- Vacuum wall between a cryopump's vessel and the flange that carries its cold head; 400 a year.
- Heights start at the inner face of the vessel's end cap. The cap is 3 mm thick, in 304 stainless, with a 102 mm hole.
- The upper flange, also 304, has a 102 mm socket 6 mm deep. The socket's floor is at 98 mm, and the flange's bore above it is 97.6 mm.
- The cold head's copper station, 88 mm across, has to pass through at assembly.
- Ports stand around it on the end cap; the nearest reaches to 55 mm from the axis.
- Air outside, 1e-9 mbar inside, 70 °C at most. It also bears the cold head, which weighs less than the pump's 24 kg.
- Both joints are made from the vacuum side and must be leak-tight.

Both neighbours take a round piece just under 102 mm, so 4 inch tube fits: 101.6 mm leaves 0.2 mm all round for a drawn tube that isn't quite true. It's sawn square to 98 mm and needs no machining. 304 welds to the cap and flange without a change of metal, and polished it gives off little gas.

The 2 mm wall makes the bore 97.6 mm, flush with the flange above, and leaves 4.8 mm round the copper station. The foot ends flush with the cap's inner face, where the inside weld runs.

Strength doesn't set the wall. A long tube collapses at about 2E/(1 − ν²) × (t/D)³ = 424,000 × (2/99.6)³ = 3.4 MPa, against 0.1 MPa of air. Air on the closed top pushes with 0.1 × 8,107 = 811 N, and 24 kg would add 235 N. Over 626 mm² of wall that is 1.7 MPa.

CAD program (OpenSCAD, mm):

```openscad
// Neck.

$fn = 192;

neck_d = 101.6;
neck_t = 2;
neck_l = 98;

eps = 0.01;

inside = neck_d - 2 * neck_t;

difference() {
    cylinder(d = neck_d, h = neck_l);
    translate([0, 0, -eps])
        cylinder(d = inside, h = neck_l + 2 * eps);
}
```
